This is the front half of a clamp round an empty drink can, the body of a toy figure. It also forms the shoulders. Datum: the can's axis at the clamp's mid-height.

The can is 66 mm across, with a thin aluminium wall that dents easily. The rear half ends 0.2 mm behind the can's centre plane and has pilots at x = ±39.8 for two 2.3 by 6 mm self-tapping screws, driven from the front.

At each shoulder, x = ±46, the eye of an arm spring in 0.2 mm wire is held by another such screw. The eye must lie 6 mm in front of the centre plane. The springs pull with about 0.05 N each, forward and down.

Children fit it with a screwdriver, and will overtighten it. 50,000 a year.

A thin can needs a wide, even grip. The half ring is 9 mm high where it touches the can and narrows outward to 4.2 mm. It stops 0.2 mm short of the centre plane. With the rear half that leaves a 0.4 mm slit, so the screws can pull the ring tight. Once the slit closes, the lugs meet and further turning no longer squeezes the can.

The lugs are 2.5 mm thick. Each clamp screw's head sinks into a 4.8 mm counterbore and bears on a 1 mm web, which leaves 4.6 mm of thread for the rear half.

The shoulder bosses stand just outside, 6.2 mm from the clamp screws. They rise to 6 mm, where the spring's eye lies, and their 1.8 mm pilots run through the lug to use the whole screw.

I mould it in ABS. Everything faces front or back, so the mould needs no slides.

CAD program (CadQuery, mm):

```python
"""Torso."""

from math import radians, tan
import cadquery as cq

LEAD_IN = 0.3
PILOT_D = 1.8
CLEAR_D = 2.5
HEAD_D = 4.8
CAN_D = 66
RING = ((0, 4.5), (1.5, 4.2), (1.5, 2.5), (4, 2.1))  # from the can outward, half height
SLIT, LUG_T, LUG_H, LUG_RIM, LUG_RECESS = 0.4, 2.5, 9.4, 1.1, 0.5
CLAMP_X = 39.8
SHOULDER_X = 46
SHOULDER_FACE = 6
CLAMP_SEAT = 1.2


def front(z):
    """A workplane at z toward the viewer: x to the right, y up."""
    return cq.Workplane("XZ", origin=(0, -z, 0))


def post(x, d, z0, z1, draft=0, lead=LEAD_IN):
    """A round post from z0 to z1, narrowing by the draft, with a lead-in at its tip."""
    tip = d / 2 - (z1 - z0) * tan(radians(draft))
    return (
        cq.Workplane("XY", origin=(x, 0, 0))
        .polyline([(0, -z0), (d / 2, -z0), (tip, -(z1 - lead)), (tip - lead, -z1), (0, -z1)])
        .close()
        .revolve(360, (0, 0), (0, 1))
    )


def bore(x, d, z0, z1):
    """A hole from its mouth at z0 to z1."""
    return front(z0).moveTo(x, 0).circle(d / 2).extrude(z1 - z0)


def half_ring():
    """Half a band round the can, in front of the slit."""
    upper = [(CAN_D / 2 + u, v) for u, v in RING]
    lower = [(CAN_D / 2 + u, -v) for u, v in RING[::-1]]
    ring = cq.Workplane("XZ").polyline(upper + lower).close().revolve(360, (0, 0), (0, 1))
    return ring.intersect(front(SLIT / 2).rect(2 * CAN_D, CAN_D).extrude(CAN_D))


def tongue(z, root, reach, r):
    """The outline of a lug from its root, rounded about its reach."""
    return (
        front(z)
        .moveTo(root, -r)
        .lineTo(reach, -r)
        .threePointArc((reach + r, 0), (reach, r))
        .lineTo(root, r)
        .close()
    )


def rimmed_lug(reach):
    """A rimmed lug on the right of a half ring, rounded about the screw at its reach."""
    root = CAN_D / 2 + RING[-1][0] + 0.2
    lug = tongue(SLIT / 2, CAN_D / 2 + 1, reach, LUG_H / 2).extrude(LUG_T, taper=3)
    recess = tongue(SLIT / 2 + LUG_T, root, reach, LUG_H / 2 - LUG_RIM).extrude(-LUG_RECESS)
    return lug.cut(recess)


lug = (
    rimmed_lug(SHOULDER_X + 0.5)
    .union(post(SHOULDER_X, 6.4, SLIT / 2 + LUG_T - LUG_RECESS, SHOULDER_FACE, 2))
    .cut(bore(SHOULDER_X, PILOT_D, SHOULDER_FACE, SLIT / 2))
    .cut(bore(CLAMP_X, HEAD_D, SLIT / 2 + LUG_T, CLAMP_SEAT))
    .cut(bore(CLAMP_X, CLEAR_D, CLAMP_SEAT, SLIT / 2))
)

result = half_ring().union(lug).union(lug.mirror("YZ"))
```
